The paint canister of a marking robot needs a seat that keeps it in place on rough ground. The same part closes the service opening beneath it.

- Canister: 240 × 306, 12 kg of paint in 10 litres, upright sides to 116. Its upright corners are rounded by 32 and the edge round its foot by 16, so that it stands on 208 × 274 and leaves room for drains and low screw heads under that edge. Crews lift it straight out and read the level through its wall.
- A 25 mm strap must be able to pass through both long sides.
- Deck opening: 196 × 266, with a foam seal round it reaching 106 and 141 from the centre.
- Fixing points: M4 threads at ±110 across and ±143 along, on stops 2 above the deck.
- Foam pads on the battery below press up against this part.
- Spilled paint and rain must run off outside the seal.
- Hands touch every edge.
- 200 a year.

A tray folded from one sheet is seat and lid at once. It measures 250 × 316 outside in 3 mm sheet, which leaves 2 mm round the canister.

The walls stand 88 high, 85 above the canister's foot. Ten litres stand about 150 deep, as the canister narrows higher up, so the full load's centre is near 75 and the walls hold above it.

Windows 52 high open all four walls and show the level. A 13 band above, a 23 sill and 16 corner posts remain. The sill of each long side has a 28 × 4 strap slot.

The floor must stay flat on its seal. Under 120 N, 3 mm aluminium spanning the opening sags about 0.1. Four 4 mm drains lie at ±110 and ±71.5, just outside the foam.

Laser and press brake suit 200 a year. Corners are welded, cut edges broken by 0.3 for hands, and the whole powder coated.

The model, in CadQuery:

```python
"""Tank rail."""

import math
import cadquery as cq

DRAIN_D = 4
SEAM = 0.4  # half the root gap of a welded corner, drawn without its bead
EDGE_BREAK = 0.3  # blanks too large for the tumbler are brushed on both faces before they are folded
RAIL_W = 250
RAIL_L = 316
RAIL_H = 88
RAIL_T = 3
RAIL_POST, RAIL_BAND, RAIL_SILL, RAIL_SCREWS, STRAP_SLOT = 16, 13, 23, (220, 286), (28, 4)
BEND = 2 * RAIL_T  # outside radius of a fold


def side(width, reach, strap=False):
    """A folded wall along x with its window, its outer face at y = reach."""
    length = width - 2 * BEND - 2 * SEAM
    window = (
        cq.Sketch()
        .rect(width - 2 * RAIL_POST, RAIL_H - RAIL_BAND - RAIL_SILL)
        .vertices()
        .fillet(3)
    )
    wall = (
        cq.Workplane("XZ", origin=(0, reach, (BEND + RAIL_H) / 2))
        .rect(length + 2 * RAIL_T, RAIL_H - BEND)
        .extrude(RAIL_T)
        .cut(
            cq.Workplane("XZ", origin=(0, reach, (RAIL_SILL + RAIL_H - RAIL_BAND) / 2))
            .placeSketch(window)
            .extrude(RAIL_T)
        )
    )
    if strap:
        wall = wall.cut(
            cq.Workplane("XZ", origin=(0, reach, RAIL_SILL - 10))
            .slot2D(*STRAP_SLOT)
            .extrude(RAIL_T)
        )
    wall = wall.faces("|Y").edges("not <Z").chamfer(EDGE_BREAK)

    root, inner, c = reach - BEND, BEND - RAIL_T, math.sqrt(0.5)
    fold = (
        cq.Workplane("YZ")
        .moveTo(root, 0)
        .threePointArc((root + BEND * c, BEND - BEND * c), (reach, BEND))
        .lineTo(reach - RAIL_T, BEND)
        .threePointArc((root + inner * c, BEND - inner * c), (root, RAIL_T))
        .close()
        .extrude(length / 2, both=True)
    )
    return wall.union(fold)


rail = (
    cq.Workplane("XY")
    .rect(RAIL_W - 2 * BEND, RAIL_L - 2 * BEND)
    .extrude(RAIL_T)
    .faces("<Z")
    .workplane()
    .rarray(RAIL_SCREWS[0], RAIL_SCREWS[1] / 2, 2, 2)
    .hole(DRAIN_D)  # outside the gasket
    .rarray(*RAIL_SCREWS, 2, 2)
    .hole(4.5)
)

end = side(RAIL_W, RAIL_L / 2)
flank = side(RAIL_L, RAIL_W / 2, strap=True)
for turn in (0, 180):
    rail = rail.union(end.rotate((0, 0, 0), (0, 0, 1), turn))
    rail = rail.union(flank.rotate((0, 0, 0), (0, 0, 1), turn + 90))

result = rail
```
